On top of a cleaning robot a laser ranger turns at 300 rpm. This part carries it. Heights are from the bearing's lower face; x is the ranger's view.

- Bearing 25 x 32 x 4 mm; its inner ring is 27.2 across.
- Round belt, 1.5 thick, pitch diameter 55, middle at height 4, pull a few newtons.
- Ranger, 24 g: stands at 6.5, with 2.5 mm holes at (10, ±12). It sends light down the axis.
- Hood: bosses at 6.5, at (-12, ±19), for 2.2 mm screws from below. Its ribs leave a 53.7 mm circle from height 5 up.
- Circuit board, 1.6 thick: underside at 9, 2.7 mm holes at (-19.5, ±11).
- Power coil, 20 across, on the axis from 2.4 to 4.9. Its two wires, 0.5 thick, go up through the middle to the circuit board.
- Fixed fork sensor: slot from radius 24.8 to 27.4, floor at -0.3, arms up to 2.8 inside and 1.4 outside. It needs 15 pulses a turn and a zero mark.
- Everything stays within 31 mm radius.
- 60,000 a year.

The loads are tiny, so position decides the shape. Coil and ranger leave 1.6 mm between them, and that is the plate. I mould it in ABS, with every seat in one piece so that their errors do not add up.

A sleeve 24.9 mm across enters the bearing. The 0.05 mm gap all round is for adhesive, which spares a press fit on a thin ring. It must be a two-part epoxy: the retaining compounds sold for bearings cure between metals, and can crack ABS. Its shoulder is 26.8 mm across and touches only the inner ring.

The belt runs on a plain rim of 53.5 mm with a flange on its lower side only. Without an upper flange the mould opens in two halves, with no slides. The same rim centres the hood with 0.1 mm to spare.

Fifteen teeth hang from the flange into the fork sensor. Each is 5 mm wide, except one of 2.5 mm that marks zero. A 6 mm hole in the middle lets the data light and the coil's wires through. Stepped pegs hold the board 2.5 mm above the plate, and plain ones place the ranger.

The model, in FreeCAD:

```python
"""Turntable. Heights here are from the floor; the bearing's lower face is at 65.5."""

import math
import FreeCAD as App
import Part
from FreeCAD import Vector

WALL = 2.0
THIN = 1.6
LAND = 2.8
SMALL = {"d": 2.2, "length": 6.5, "pilot": 1.75, "clear": 2.5, "boss": 4.6, "head": 4.2, "depth": 6}
SIDES = (-1, 1)  # right, left
SCAN_BEARING = (25, 32, 4)
SCAN_BEARING_Z = 65.5
TABLE_Z = 72
BELT_D = 1.5
BELT_Z = 69.5
BELT_PITCH = (55, 10)
BOND = 0.1  # play of a bearing's seat, filled by epoxy
HOOD_SCREWS = [(-12, -19), (-12, 19)]
RANGER_PEGS = [(10, -12), (10, 12)]
ROTOR_BOARD_AT = (-13.5, 0)
ROTOR_BOARD_Z = 74.5
ROTOR_PEG = (-6, 11)


def both(x, y):
    return [(x, s * y) for s in SIDES]


def turn(profile):
    """A profile of (radius, height) corners revolved about the Z axis."""
    points = [Vector(x, 0, z) for x, z in profile]
    face = Part.Face(Part.makePolygon(points + points[:1]))
    return face.revolve(Vector(0, 0, 0), Vector(0, 0, 1), 360)


def pin(places, d, z0, z1, draft=0):
    """Round pins from z0 up to z1; they narrow on the way by the draft."""
    height = z1 - z0
    if draft:
        end = d / 2 - height * math.tan(math.radians(draft))
        return [Part.makeCone(d / 2, end, height, Vector(x, y, z0)) for x, y in places]
    return [Part.makeCylinder(d / 2, height, Vector(x, y, z0)) for x, y in places]


ROTOR_PEGS = both(ROTOR_BOARD_AT[0] + ROTOR_PEG[0], ROTOR_PEG[1])

(bore, _, wide), r, top = SCAN_BEARING, (BELT_PITCH[0] - BELT_D) / 2, TABLE_Z
z0, z1 = SCAN_BEARING_Z, SCAN_BEARING_Z + wide

table = turn([
    (bore / 2 - 1.5, z0), (bore / 2 - 0.3, z0), ((bore - BOND) / 2, z1 - LAND), ((bore - BOND) / 2, z1),
    (bore / 2 + 0.9, z1), (bore / 2 + 1, top - THIN), (r - 1.6, top - THIN), (r - 1.4, BELT_Z - 2.2),
    (r + 2, BELT_Z - 2.2), (r + 2, BELT_Z - 1.2), (r, BELT_Z - 0.8), (r, top - 0.6),
    (r - 0.2, top), (3, top), (3, top - THIN), (bore / 2 - 1.75, top - THIN),
])

# teeth for the angle sensor; the narrow one marks zero
teeth = []
for k in range(15):
    width = 5 if k else 2.5
    tooth = Part.makeBox(1.2, width, 1.8, Vector(r - 0.75 - 0.6, -width / 2, BELT_Z - 4))
    tooth.rotate(Vector(0, 0, 0), Vector(0, 0, 1), 24 * k)
    teeth.append(tooth)

pegs = pin(ROTOR_PEGS, 4.2, top, ROTOR_BOARD_Z, 3)
pegs += pin(ROTOR_PEGS, 2.6, ROTOR_BOARD_Z, ROTOR_BOARD_Z + WALL)
pegs += pin(RANGER_PEGS, 2.4, top, top + 3)
table = table.multiFuse(teeth + pegs)

for hole in pin(HOOD_SCREWS, SMALL["clear"], top - THIN, top):
    table = table.cut(hole)

result = table.removeSplitter()
Part.show(result)
```
